The vertical axis of a soldering head runs on a rail inside a housing, while the tool slide is outside. This part joins the two through a slot.

Datum: rail seat (z) and the midpoint between two guide blocks.

- Guide blocks: tops at z 28, centres 63 mm apart along the rail, each with four M4 threads on a 26 mm square, 5 mm deep.
- Slide's back: z 64, fastened by three M5 screws on the rail's line, at -9, 17 and 43 mm; they go in 10 mm.
- Slot in the housing: 42 mm wide.
- Load: 95 N, 90 mm ahead of the slide's back.
- It moves with every stroke, so mass counts.
- 200 a year.

A solid block is the shortest way across 36 mm, and 6061 keeps it to about 0.37 kg where steel would weigh 1.1. It is milled from plate in two set-ups, so that both faces come out parallel, and anodised.

At 38 mm wide it passes the slot with 2 mm each side. A length of 104 mm takes in all eight block screws.

Those are M4 x 35, in counterbores 5.3 mm deep. Their heads lie under the face, and their ends go 4.3 mm into the blocks' 5 mm threads.

The slide's three M5 threads run down the middle, 12 mm deep, between the counterbores. The overhung load makes 95 x 90 = 8,550 N mm; over the 52 mm between the outer screws that is 164 N, which is little for an M5.

The part in CadQuery (millimetres):

```python
"""Z spacer. Reaches from the guide blocks through the housing to the slide; z = 0 is the blocks' tops, 28 above the rail seat"""

import cadquery as cq


def row(count, pitch, middle=0):
    return [middle + (k - (count - 1) / 2) * pitch for k in range(count)]


def grid(us, vs):
    return [(u, v) for u in us for v in vs]


def square(side):
    return grid(row(2, side), row(2, side))


def around(centres, points):
    """The pattern of points about each centre."""
    return [(a + u, b + v) for a, b in centres for u, v in points]


PITCH = {3: 0.5, 4: 0.7, 5: 0.8, 6: 1, 8: 1.25, 12: 1, 16: 2, 19: 1, 22: 1}
CLEARANCE = {3: 3.4, 4: 4.5, 5: 5.5, 6: 6.6, 8: 9}
COUNTERBORE = {3: 6.5, 4: 8, 5: 10, 6: 11, 8: 15}
GUIDE = {15: (34, 61, 26, 4), 20: (42, 69, 32, 5)}  # width, length, hole square, thread: HGH15CA and EGH20CA
GUIDE_H = 28
Z_GUIDES = grid([0], row(2, 63))
Z_SPACER = (38, 104)
Z_SPACER_SCREWS = grid([0], row(3, 26, 17))
Z_SPACER_SUNK = 5.3
SLIDE_Z = (64, 74)


def tap(body, points, m, depth):
    """A blind thread, with the tap drill's run-out under it."""
    return (
        body.faces(">Z").workplane(origin=(0, 0, 0))
        .pushPoints(points)
        .hole(m, depth)
        .faces(">Z").workplane(origin=(0, 0, 0))
        .pushPoints(points)
        .hole(round(m - PITCH[m], 1), depth + 2 * PITCH[m])
    )


height = SLIDE_Z[0] - GUIDE_H
spacer = (
    cq.Workplane("XY")
    .box(*Z_SPACER, height, centered=(True, True, False))
    .faces(">Z").workplane(origin=(0, 0, 0))
    .pushPoints(around(Z_GUIDES, square(GUIDE[15][2])))
    .cboreHole(CLEARANCE[4], COUNTERBORE[4], Z_SPACER_SUNK)
)
spacer = tap(spacer, Z_SPACER_SCREWS, 5, 12)

result = spacer
```
